- Joins a gripper to the valve housing above it and carries two air lines across. Datum: gripper's top face z = 0, centre, front at -y.
- Gripper top: 81 x 50, with an arc 20 wide and 1.5 deep cut into the middle of each short side; the outline follows it. Four M5 screws pass upward at (±33, ±19).
- Centring sleeves, 8 mm, standing 2.3 out of their seats: from the gripper at the two rear screws, from the valve housing at the two left ones.
- Opening air: (22, 5) below and above. Closing air: (23.3, -17) below, (17.5, -7) above. Lower O-rings lie in the gripper; the valve housing's underside is plain.
- A 4 mm switch rises to z 3.7 at (-3.1, -22.7). Its 2 mm lead must turn forward beneath the valve housing.
- 7 bar; about 28 N·m of bending from the arm's movements.
- Light: it rides on a robot. At most 25 mm high.

The lead sets the height. From the switch's top at z 3.7 it needs about 10 mm to bend over, so I make the block 16 mm high. A recess 14.4 mm wide and 4.7 mm deep in the front lets switch and lead through.

Opening air runs straight up. Closing air has to shift sideways, so a 3 mm channel is milled in the top face. It lies in a round island inside one 17 x 1.5 O-ring, which seals more surely than a ring bent round a slot. Both upper seals lie in seats open upward, so they stay put during assembly.

That groove comes within 1.6 mm of the right front screw hole. A sleeve seat there would leave only 0.4 mm, so the upper sleeves on the left suit it.

Bending across the short side puts 28 / (2 x 0.038) = 370 N on a screw, and a skew load up to 430 N, which is little. A pocket 13.5 mm deep takes out about 49 g and leaves a 2.5 mm floor. 6061 bar is milled in two set-ups and hard anodised.

The part in build123d (millimetres):

```python
"""Adapter."""

from math import atan2, degrees, hypot, radians, tan
from build123d import *

UP = (0, 0, 1)
DOWN = (0, 0, -1)
STANDING = (Align.CENTER, Align.CENTER, Align.MIN)
DRILL_POINT = 140
LEAD, EDGE = 0.3, 0.3  # lead-in of holes, break of edges
AIR_D = 3
RING_GLAND = 1.2
RING_SEAT_D = 6.1
BODY_W = 50
NECK_L = 81
BEVEL_MID = 0.4
SCALLOP_W, SCALLOP_DEPTH = 20, 1.5
SCALLOP_R = (SCALLOP_W**2 / 4 + SCALLOP_DEPTH**2) / (2 * SCALLOP_DEPTH)
SCALLOP_X = NECK_L / 2 - SCALLOP_DEPTH + SCALLOP_R
BOLT_X = 33
BOLT_Y = 19
BOLT_CLEAR = 5.5
PORT_DEPTH = 8
SLEEVE_D = 8
SLEEVE_SEAT = 2.5
FEED_Y = -BODY_W / 2 + PORT_DEPTH
INLET_B = (23.3, FEED_Y)
RECESS_W, RECESS_DEPTH, RECESS_R = 14.4, 4.7, 3.2  # way for the sensor leads
ADAPTER_H = 16
WELL_AT, WELL_L, WELL_W, WELL_DEPTH, WELL_R = (-9, 2), 35, 39, 13.5, 5.5  # lightening pocket
ISLAND_D, ISLAND_GROOVE = 16.1, 2  # line B's channel lies in an island, inside a round O-ring
AIR_X = 12.5
SIDE_Y = 5
VALVE_YS = (SIDE_Y, -7)  # opening valve, closing valve
VALVE_PITCH = 5
VALVE_X = AIR_X + VALVE_PITCH
OUTLET_A, OUTLET_B = (22, SIDE_Y), (VALVE_X, VALVE_YS[1])
ISLAND_AT = ((OUTLET_B[0] + INLET_B[0]) / 2, (OUTLET_B[1] + INLET_B[1]) / 2)


def corners(x, y, z):
    """The four points of a rectangular hole pattern."""
    return [(x, -y, z), (x, y, z), (-x, y, z), (-x, -y, z)]


def sleeve_spots(z, upper=False):
    """The two rear bolts under the adapter, the two left ones above it: each joint fits one way only."""
    return corners(BOLT_X, BOLT_Y, z)[2:] if upper else corners(BOLT_X, BOLT_Y, z)[1:3]


def bore(spots, way, d, depth, lead=0.0, point=False):
    """Cuts flat-bottomed holes from the piece being built, with a 45 degree lead-in or countersink."""
    with Locations(*[Plane(spot, z_dir=way) for spot in spots]):
        Cylinder(d / 2, depth, align=STANDING, mode=Mode.SUBTRACT)
        if lead:
            Cone(d / 2 + lead, d / 2, lead, align=STANDING, mode=Mode.SUBTRACT)
        if point:
            with Locations((0, 0, depth)):
                Cone(d / 2, 0, d / 2 / tan(radians(DRILL_POINT / 2)), align=STANDING, mode=Mode.SUBTRACT)


def level(z):
    return Plane.XY.offset(z)


def neck_outline(recess=False):
    with BuildSketch() as sketch:
        Rectangle(NECK_L, BODY_W)
        chamfer(sketch.vertices(), BEVEL_MID)
        with Locations((SCALLOP_X, 0), (-SCALLOP_X, 0)):
            Circle(SCALLOP_R, mode=Mode.SUBTRACT)
        if recess:
            with Locations((0, -BODY_W / 2)):
                RectangleRounded(RECESS_W, 2 * RECESS_DEPTH, RECESS_R, mode=Mode.SUBTRACT)
    return sketch.sketch


def slot(a, b, width):
    with BuildSketch() as sketch:
        with Locations(((a[0] + b[0]) / 2, (a[1] + b[1]) / 2)):
            SlotCenterToCenter(hypot(b[0] - a[0], b[1] - a[1]), width, rotation=degrees(atan2(b[1] - a[1], b[0] - a[0])))
    return sketch.sketch


def rounded(centre, length, width, radius):
    with BuildSketch() as sketch:
        with Locations(centre):
            RectangleRounded(length, width, radius)
    return sketch.sketch


def island_groove():
    with BuildSketch() as sketch:
        with Locations(ISLAND_AT):
            Circle(ISLAND_D / 2 + ISLAND_GROOVE)
            Circle(ISLAND_D / 2, mode=Mode.SUBTRACT)
    return sketch.sketch


with BuildPart() as adapter:
    extrude(neck_outline(recess=True), ADAPTER_H)
    chamfer(adapter.edges().filter_by(Axis.Z, reverse=True), EDGE)
    extrude(level(ADAPTER_H) * rounded(WELL_AT, WELL_L, WELL_W, WELL_R), -WELL_DEPTH, mode=Mode.SUBTRACT)
    bore(corners(BOLT_X, BOLT_Y, 0), UP, BOLT_CLEAR, ADAPTER_H)
    bore(sleeve_spots(0), UP, SLEEVE_D, SLEEVE_SEAT, LEAD)
    bore(sleeve_spots(ADAPTER_H, upper=True), DOWN, SLEEVE_D, SLEEVE_SEAT, LEAD)
    # Line A runs straight through; line B crosses over in a channel
    bore([(*OUTLET_A, 0), (*INLET_B, 0)], UP, AIR_D, ADAPTER_H)
    bore([(*OUTLET_A, ADAPTER_H)], DOWN, RING_SEAT_D, RING_GLAND)
    extrude(level(ADAPTER_H) * island_groove(), -RING_GLAND, mode=Mode.SUBTRACT)
    extrude(level(ADAPTER_H) * slot(OUTLET_B, INLET_B, AIR_D), -AIR_D, mode=Mode.SUBTRACT)

result = adapter.part
```
